In a pallet truck's lift, a push rod under each fork needs a front end that turns on a crank and sets the rod's length. From the crank pin's centre: the pin is 16 mm, in a lined bush 18 outside and 20 long, between plates 21 apart. The rod's face lies 50 away, with an M20 x 1.5 thread 32 deep, and a 10 mm lock nut bears on it. A 45 mm tube that joins the cranks swings past the pin during a lift, from 14 ahead of it, toward the rod, to 14 behind; its centre is 37.5 to one side of the rod's axis at both ends and 40 midway. Compression is 22 kN laden and an estimated 48 kN over a floor step. It works indoors, close to the floor; 1000 a year.

Head and thread lie on one axis, so I turn the part from C45 bar, mill two flats and ream the eye. Zinc plating keeps the thread adjustable.

The head is 30 in diameter, 20 across the flats, which leaves 0.5 each side between the plates. The 18 mm bore takes the bush.

The passing tube decides the head's profile. At both ends of the lift its surface comes within 15 mm of the rod's axis, as far as the head's full radius. So the head keeps its full diameter only to 7 mm ahead of the pin, then tapers to 21 at 14. At the back an 8 mm chamfer does the same. About 1 mm stays free at both ends.

Under compression the weakest section is the 17.7 mm neck behind the thread: 48 kN / 246 mm² = 195 MPa. The thread runs from 20 to 74, so 24 mm sit in the rod and the nut has room to back off.

The model, in FreeCAD:

```python
"""Adjusting eye."""

import FreeCAD as App
import Part
from FreeCAD import Vector

X = Vector(1, 0, 0)
SIDES = (-1, 1)
EYE_W = 20
EYE_THREAD = 20
EYE_NECK = 20
EYE_END = 74
EYE_CONE = 7  # so far past its pin the adjusting eye's head tapers, to clear the rocker tube with the forks down


def half_section(*corners):
    """The face that a round piece is revolved from, through corners (diameter, z) or (diameter, z, chamfer)."""
    points = [Vector(c[0] / 2, 0, c[1]) for c in corners]
    outline = []
    for i, c in enumerate(corners):
        p = points[i]
        if len(c) == 3:
            for q in (points[i - 1], points[(i + 1) % len(points)]):
                outline.append(p + (q - p).normalize() * c[2])
        else:
            outline.append(p)
    return Part.Face(Part.makePolygon(outline + outline[:1]))


def block(x0, x1, y0, y1, z0, z1):
    return Part.makeBox(abs(x1 - x0), abs(y1 - y0), abs(z1 - z0), Vector(min(x0, x1), min(y0, y1), min(z0, z1)))


def make_adjusting_eye():
    profile = half_section((0, -15), (30, -15, 8), (30, EYE_CONE), (21, 14), (17.7, 14), (17.7, EYE_NECK), (EYE_THREAD, EYE_NECK), (EYE_THREAD, EYE_END, 1.5), (0, EYE_END))
    eye = profile.revolve(Vector(0, 0, 0), Vector(0, 0, 1), 360)
    for s in SIDES:
        eye = eye.cut(block(s * EYE_W / 2, s * 20, -20, 20, -20, 15))
    return eye.cut(Part.makeCylinder(18 / 2, EYE_W, Vector(-EYE_W / 2, 0, 0), X))


result = make_adjusting_eye()
Part.show(result)
```
